This is the structure inside a finger's middle link. Datum: its lower joint, x to the grip, y across, z to the tip.

- Lower joint: fork faces y ±6.35; a fixed fin, y ±1.4, radius 5.6, stands between. Its stop shoulders: x below -4.6, y ±4.45 to ±6.35, top z -1.2.
- Upper joint, z 28: tip hub 9.4 mm wide, 9.9 over its flanges; its heel stops at z 26, x -5.6 to -6.9. The shaft is 20.4 mm long; its end screws seat on it at y ±10.2 and must not close the fork.
- Both: 3 mm shafts. Bushes here: 4.5 x 3 mm, flange 7 x 0.75. Travel -1° to 90°.
- Two 0.7 mm tendons end here, y ±2.95, pitch radius 5.6, 225 N at stall.
- Two 0.5 mm tendons cross from fin to tip.
- Ring magnet 8 x 1.5 mm at y 1.65 to 3.15, on the lower axis.
- Two 1 mm covers and a 0.8 mm stud mat enclose it.

90 a year.

Curved grooves, crossing channels and two forks in a piece this small point to sintered PA12. The bush seats, shaft bore and both anchor-pin holes are reamed in one jig.

The lower end is a tongue 11.8 mm wide, slotted 3.4 mm for the fin with 0.3 mm a side. The bush flanges stand out of it and leave 0.2 mm to the fork. Each cheek has a groove 1 mm wide with its floor at 5.25 mm radius, which puts the tendon's centre at 5.6. At stall that gives 225 x 5.6 = 1.26 N m before friction.

The tendons end in eyes round 2 mm steel pins. Their pockets open to the back, so the eyes can be laid in before the pins are pressed. Steps under the tongue meet the root's shoulders at -1°.

The upper fork is 10.3 mm wide. A wall 1.45 mm thick closes its back up to z 26 and stops the tip's heel. Flank grooves take the covers' barbs.

CAD program (FreeCAD, mm):

```python
"""Middle core."""

import math
import FreeCAD as App
import Part
from FreeCAD import Vector

MIDDLE_L = 28
CURL_STOP = -1
TENDON_D = 0.7
IDLER_RIM = 0.6
GROOVE = 1
MIDDLE_DRUM_R = 5.6
FLEXOR_ANCHOR = (-5, 6.4)
EXTENSOR_EYE = (3.05, 4.35)
SHAFT_D = 3
BUSH_D = 4.5
FLANGE_D = 7
FLANGE_T = 0.75
SHORT_BUSH = 3
BUSH_SEAT, END_PLAY = BUSH_D - 0.1, 0.2  # a press fit in nylon; from a flange to the cheek that it runs on
RING_D = 8
RING_T = 1.5
ROOT_THICK = 8.7
MIDDLE_THICK = 8.2
MIDDLE_HALF = 10.5
COVER_T = 1
COVER_GAP = 0.15
BEVEL = 3
BEVEL_R = 2.8
STRIP, STRIP_SINK, HEAD_SEAT = 2.7, 0.5, 10
EXTENSOR_ANCHOR = (-1.6, 10.5)
MIDDLE_SLOT, MIDDLE_TONGUE, TIP_TONGUE, FIN, PLAY = 3.45, 5.9, 4.7, 1.4, 0.3
MIDDLE_FORK = MIDDLE_TONGUE + 0.45
TIP_FORK = TIP_TONGUE + 0.45
MIDDLE_WINDOW = MIDDLE_L - 8.3
SHOULDER, TIP_SHOULDER = (-4.6, 4.45, -1.2), (-5.6, -2)  # inner corners of the stop shoulders of the middle and tip joints
MIDDLE_BARBS = (15.5,)
BARB_L = 6
BARB = 0.5
MIDDLE_STUDS = [(y, 10.8 + 3.9 * k + (0 if y else 1.95)) for y in (-3.9, 0, 3.9) for k in range(2)]
MIDDLE_STUD_D = 3
MAT_T = 0.8
SIDES = (-1, 1)
FAR = 60
MIDDLE_RING_Y = MIDDLE_FORK - END_PLAY - SHORT_BUSH - RING_T


def both(half):
    return -half, half


def slab(x, y, z):
    """A block between two values on each axis."""
    return Part.makeBox(abs(x[1] - x[0]), abs(y[1] - y[0]), abs(z[1] - z[0]), Vector(min(x), min(y), min(z)))


def rod(d, start, end):
    way = Vector(end) - Vector(start)
    return Part.makeCylinder(d / 2, way.Length, Vector(start), way)


def axle(radius):
    """A long cylinder about the near joint."""
    return rod(2 * radius, (0, -FAR, 0), (0, FAR, 0))


def bore(d, mouth, end, lead=0.3):
    """A hole with a lead-in chamfer at its mouth."""
    mouth, end = Vector(mouth), Vector(end)
    way = (end - mouth).normalize()
    cone = Part.makeCone(d / 2 + lead, d / 2, lead, mouth, way)
    return cone.fuse(rod(d, mouth + way * lead, end))


def slot(length, radius, half):
    """A block round about both joints."""
    a, b = Vector(radius, -half, 0), Vector(radius, -half, length)
    c, d = Vector(-radius, -half, length), Vector(-radius, -half, 0)
    outline = [
        Part.LineSegment(a, b),
        Part.Arc(b, Vector(0, -half, length + radius), c),
        Part.LineSegment(c, d),
        Part.Arc(d, Vector(0, -half, -radius), a),
    ]
    return Part.Face(Part.Wire([g.toShape() for g in outline])).extrude(Vector(0, 2 * half, 0))


def rim_edges(shape):
    """The edges that lie square to the y axis."""
    return [e for e in shape.Edges if e.BoundBox.YLength < 0.01]


def link_skin(length, thick, half, inset):
    """A link's bevelled outer body, round about both joints, less inset all round."""
    skin = slot(length, thick - inset, half - inset)
    skin = skin.makeChamfer(BEVEL - (2 - math.sqrt(2)) * inset, rim_edges(skin))
    return skin.makeFillet(BEVEL_R - inset, rim_edges(skin))


def core_blank(length, thick, half, barbs):
    """What lies under a link's covers, with the black flank strips, the grooves for the covers' barbs and room for the far joint's screw heads, which seat on the shaft."""
    inner, flank = link_skin(length, thick, half, COVER_T + COVER_GAP), half - COVER_T - COVER_GAP
    core = inner.fuse(slot(length, STRIP, half - STRIP_SINK)).removeSplitter()
    for s in SIDES:
        for t in SIDES:
            for z in barbs:
                core = core.cut(slab((t * STRIP, t * (STRIP + 1.3)), (s * (flank - BARB), s * half), (z - BARB_L / 2 - 0.2, z + BARB_L / 2 + 0.2)))
        core = core.cut(rod(2 * STRIP + 0.2, (0, s * HEAD_SEAT, length), (0, s * FAR, length)))
    return core.removeSplitter()


def knuckle_relief(tongue, radius, back, s):
    """Clears a link beside its tongue for the fork that it turns in."""
    # in front the relief is one straight step, high enough for the full bend
    y, end, mid = s * tongue, -math.sqrt(radius**2 - back**2), radius * math.sqrt(0.5)
    arc = Part.Arc(Vector(0, y, radius), Vector(-mid, y, mid), Vector(end, y, back)).toShape()
    step = Part.makePolygon([
        Vector(end, y, back),
        Vector(-FAR, y, back),
        Vector(-FAR, y, -FAR),
        Vector(FAR, y, -FAR),
        Vector(FAR, y, radius),
        Vector(0, y, radius),
    ])
    return Part.Face(Part.Wire([arc] + step.Edges)).extrude(Vector(0, s * FAR, 0))


def flange_floor(fork):
    return fork - END_PLAY - FLANGE_T


def bush_seat(fork, s):
    """In a face of a link's hub: a bush's seat, and a recess from which its flange stands out toward the fork."""
    floor = flange_floor(fork)
    recess = rod(FLANGE_D + 0.2, (0, s * floor, 0), (0, s * fork, 0))
    return recess, bore(BUSH_SEAT, (0, s * floor, 0), (0, 0, 0))


def mat_size(studs, d):
    """Half width and the two ends of the sheet that carries a link's studs."""
    return studs[-1][0] + d / 2 + 0.4, (studs[0][1] - d / 2 - 0.4, max(z for _, z in studs) + d / 2 + 0.4)


def mat_recess(studs, d, thick):
    half, (low, high) = mat_size(studs, d)
    return slab((thick - COVER_T - MAT_T, FAR), both(half + 0.1), (low - 0.1, high + 0.1))


hub, inner = MIDDLE_THICK - COVER_T - COVER_GAP, FIN + PLAY
drum, (stop_x, stop_y, stop_z) = MIDDLE_DRUM_R - TENDON_D / 2, SHOULDER
core = core_blank(MIDDLE_L, MIDDLE_THICK, MIDDLE_HALF, MIDDLE_BARBS)
for s in SIDES:
    core = core.cut(knuckle_relief(MIDDLE_TONGUE, ROOT_THICK + 0.4, 2.5, s))
core = core.cut(slab(both(FAR), both(inner), (-FAR, 7)))
for s, (x, z) in zip(SIDES, (EXTENSOR_ANCHOR, FLEXOR_ANCHOR)):
    # a deep groove in each cheek of the tongue; extensor and flexor end in spliced eyes, laid in from the back before their pins are pressed
    floor = MIDDLE_SLOT - GROOVE
    groove = slab(both(FAR), (s * floor, s * MIDDLE_SLOT), (-FAR, 7))
    core = core.cut(groove.cut(axle(drum)))
    depth = 1.4 if s > 0 else EXTENSOR_EYE[1] - MIDDLE_SLOT + GROOVE
    eye = slab((-FAR, x + 2), (s * floor, s * (floor + depth)), (3, z + 2))
    eye = eye.makeFillet(1.5, [e for e in eye.Edges if e.BoundBox.YLength > 0.01])
    core = core.cut(eye.cut(axle(drum)))
    # underneath the cheek is cut back, and the step's face stops on the root core's shoulder
    for y, radius in ((inner, MIDDLE_DRUM_R + IDLER_RIM), (stop_y - 0.25, -stop_x - 0.2)):
        step = slab((-FAR, 0), (s * y, s * FAR), (-FAR, stop_z))
        step.rotate(Vector(0, 0, 0), Vector(0, -1, 0), CURL_STOP)
        under = slab(both(FAR), (s * y, s * FAR), (-FAR, stop_x + PLAY))
        core = core.cut(step.fuse(under).cut(axle(radius)))
    cheek = MIDDLE_TONGUE - COVER_T
    front = slab((STRIP, FAR), (s * cheek, s * (cheek + 2)), (0, ROOT_THICK + 0.4))
    core = core.cut(front.cut(axle(hub)))
core = core.cut(rod(5, (FLEXOR_ANCHOR[0], -MIDDLE_TONGUE, FLEXOR_ANCHOR[1]), (FLEXOR_ANCHOR[0], -7.2, FLEXOR_ANCHOR[1])))
for s in SIDES:
    for tool in bush_seat(MIDDLE_FORK, s):
        core = core.cut(tool)
core = core.cut(rod(RING_D + 0.1, (0, 0, 0), (0, MIDDLE_RING_Y + RING_T, 0)))
# channel of the crossed coupling tendons, and the fork for the tip
core = core.cut(slab(both(4.6), both(inner), (0, MIDDLE_L)))
core = core.cut(slab(both(4.6), both(inner + 0.7), (13.5, MIDDLE_L)))
core = core.cut(slab(both(FAR), both(TIP_FORK), (MIDDLE_WINDOW, FAR)))
# the wall across the fork's back, on which the tip's heel stops
core = core.fuse(slab((-hub, TIP_SHOULDER[0]), both(TIP_FORK), (MIDDLE_WINDOW, MIDDLE_L + TIP_SHOULDER[1]))).removeSplitter()
# a boss bears the extensor pin's inner end: 33 MPa with the servo stalled
x, z = EXTENSOR_ANCHOR
core = core.fuse(rod(4.4, (x, -EXTENSOR_EYE[0], z), (x, PLAY - FIN, z))).removeSplitter()
core = core.cut(rod(2, (x, -FAR, z), (x, 0, z)))
x, z = FLEXOR_ANCHOR
core = core.cut(rod(2, (x, -FAR, z), (x, FAR, z)))
core = core.cut(mat_recess(MIDDLE_STUDS, MIDDLE_STUD_D, MIDDLE_THICK))
core = core.cut(rod(SHAFT_D, (0, -FAR, MIDDLE_L), (0, FAR, MIDDLE_L)))

result = core.removeSplitter()
Part.show(result)
```
